- Sits on a snap-action blade and closes a circuit on either side of it in turn.
- Blade: 0.15 mm thick, 1.3 mm hole, 1.8 mm from the hole's centre to the blade's end. Datum: the blade's upper face, z = 0, when it lies against the upper contact.
- Fixed contacts: silver-faced, domed to a 5 mm radius, 2.5 mm across. The tip of the upper one is at z = 0.6, the tip of the lower one at z = −1.35.
- The open gap must be 0.6 mm.
- Duty: 1 A at 30 V DC, 10 million operations, pressed with only 0.13 to 0.44 N.
- Weight slows the blade and makes it bounce.
- Required: 100,000 a year.

With as little as 0.13 N on the contact, its surface must stay conductive without force to break a film. Fine silver grows no insulating oxide, though sulphur can tarnish it, and it is soft enough to rivet on a 0.15 mm blade without tearing it.

The part is a rivet with a 1.2 mm shank for the 1.3 mm hole. One head is formed by cold heading, and the second face is formed from the tail as it is set, so one piece serves both sides.

Each face is 2.5 mm across and 0.6 mm high. With the blade that makes 1.35 mm, and between tips 1.95 mm apart it leaves the 0.6 mm gap. The faces are flat, because the fixed contacts are domed: each pair meets at one spot even if the blade tilts. The edges are rounded by 0.4 mm.

It weighs 5.6 mm³ × 10.5 g/cm³ = 0.06 g.

The model, in build123d:

```python
"""Moving contact. Here z = 0 is the middle of the blade's thickness, 0.075 mm below the brief's datum."""

from build123d import *

BLADE_T = 0.15
CONTACT_D = 2.5
CONTACT_H = 0.6
CONTACT_R = 0.4
CONTACT_SHANK = 1.2
UP = (Align.CENTER, Align.CENTER, Align.MIN)


def contact_head():
    with BuildPart() as head:
        Cylinder(CONTACT_D / 2, CONTACT_H, align=UP)
        fillet(head.edges().sort_by(Axis.Z)[-1], CONTACT_R)
    return head.part


with BuildPart() as contact:  # its second face is formed as it is riveted
    Cylinder(CONTACT_SHANK / 2, BLADE_T)
    with Locations((0, 0, BLADE_T / 2)):
        add(contact_head())
    mirror(about=Plane.XY)

result = contact.part
```
